A seat for a rope clutch on a treadmill's fall-arrest arch.
- It sits on the outside of a steel tube of 60 diameter, which is itself curved lengthwise at R 2280 on that side.
- The clutch has a flat base, 130 long, 30 wide and 6 thick, with two M8 × 20 cap screws 104 apart on its centre line.
- The rope runs along the tube, 22 above the clutch's base, and pulls with up to 2700 N at proof load.
- The clutch will be changed in service, so the threads must stand repeated use.
- The clutch may stand no more than 25 off the tube.
- Dry indoor air.
- 100 needed a year.

A flat clutch can't sit on a tube that curves both ways, and the tube's wall is no place for threads that are used again and again. The pad is a plain length of S235 flat bar, 30 × 130 to match the clutch's base, and 16 thick.

The thickness comes from the screws: M8 × 20 less the 6 mm base leaves 14 of thread, which stays inside the pad and never reaches the tube. The two threads are 104 apart and go right through, so they are simple to tap. The rope's 2700 N at 22 above the seat tip the clutch with 59 N m, which is under 0.6 kN on one screw.

Along its length the pad stands off the tube by less than 1 mm at the ends. Across it the gap at the edges is 4 mm, a natural groove for the two long welds.

The model, in CadQuery:

```python
"""Cleat pad."""

import cadquery as cq

CLEAT_SCREW = 52
PAD_W = 30
PAD_L = 130
PAD_T = 16
SIDES = (-1, 1)

pad = (
    cq.Workplane("XY")
    .rect(PAD_W, PAD_L)
    .extrude(-PAD_T)
    .pushPoints([(0, s * CLEAT_SCREW) for s in SIDES])
    .circle(8 / 2)
    .cutBlind(-PAD_T)
)

result = pad
```
